Design the stator core for the motor that spins a levitated pump shaft at 980 turns a second. The rotor is 29 mm across, holds a two-pole magnet 16 mm long that gives an estimated 0.35 T peak at the stator's bore, and can shift 0.1 mm in a landing. A three-phase winding of 24 turns a phase, each turn eight strands of 0.4 mm wire, goes into the core. The surrounding aluminium column has a 60 mm bore that ends upward at a 59 mm shoulder; from there, core and end turns may extend 9.5 mm up and 24.5 mm down. Leads from the magnets and sensors above come down outside the core at 0° and 180°. It works in fore-vacuum at up to 80 °C, and 1,000 a year are required.

The magnet's field sweeps this iron 980 times a second, so solid steel would overheat from eddy currents. I stamp it from 0.35 mm M270-35A sheet, bond the stack to the magnet's 16 mm length and grind bore and outside.

Twelve slots give each phase four, and each slot holds 12 turns. That is 96 strands or 12 mm² of copper, in about 44 mm² once the slot is lined. The mouths are 2 mm wide, so the 0.4 mm strands feed through.

The 3 mm teeth each collect a 7.9 mm share of the bore: 0.35 · 7.9 / 3 = 0.9 T. Half the magnet's flux returns round each side. Beside the notches 3.7 mm of iron remains, which gives 0.35 · 15 / 3.7 = 1.4 T.

Four notches, 4 mm wide, are cut in the rim; two of them carry the leads down.

The 30 mm bore leaves 0.5 mm round the rotor, or 0.4 mm in a landing. The outside is 60.08 mm, shrunk into the column; about 0.04 mm of interference remains at 80 °C.

The part in CadQuery (millimetres):

```python
"""Motor core. Its lower end is at z = 0; its upper end, at z = 16, meets the column's 59 mm shoulder."""

import cadquery as cq

MOTOR_H, MOTOR_D = 16, 60
CORE_SHRINK = 0.08
MOTOR_GAP = 0.5
SLOT_MOUTH = 2
SLOT_COUNT, SLOT_TOOTH, SLOT_INNER, SLOT_OUTER = 12, 3, 16.2, 23
NOTCH_W, NOTCH_FLOOR = 4, 26.5  # channels for the leads; 3.7 of iron stays for the flux
JOURNAL_D = 29


def lead_notches(count):
    return (
        cq.Workplane("XY")
        .polarArray(NOTCH_FLOOR + NOTCH_W, 0, 360, count)
        .slot2D(2 * NOTCH_W, NOTCH_W)
        .extrude(MOTOR_H)
    )


def radial_bars(count, start_angle, r_in, r_out, width):
    return (
        cq.Workplane("XY")
        .polarArray((r_in + r_out) / 2, start_angle, 360, count)
        .rect(r_out - r_in, width)
        .extrude(MOTOR_H)
    )


def slot_rooms(liner):
    teeth = radial_bars(SLOT_COUNT, 0, JOURNAL_D / 2, NOTCH_FLOOR, SLOT_TOOTH + 2 * liner)
    return (
        cq.Workplane("XY")
        .circle(SLOT_OUTER - liner)
        .circle(SLOT_INNER + liner)
        .extrude(MOTOR_H)
        .cut(teeth)
    )


stock = 0

rooms = slot_rooms(0)
mouths = radial_bars(SLOT_COUNT, 180 / SLOT_COUNT, JOURNAL_D / 2, SLOT_INNER + 1, SLOT_MOUTH)
core = (
    cq.Workplane("XY")
    .circle((MOTOR_D + CORE_SHRINK) / 2 + stock)
    .circle(JOURNAL_D / 2 + MOTOR_GAP - stock)
    .extrude(MOTOR_H)
    .cut(rooms)
    .cut(mouths)
    .cut(lead_notches(4))
)

result = core
```
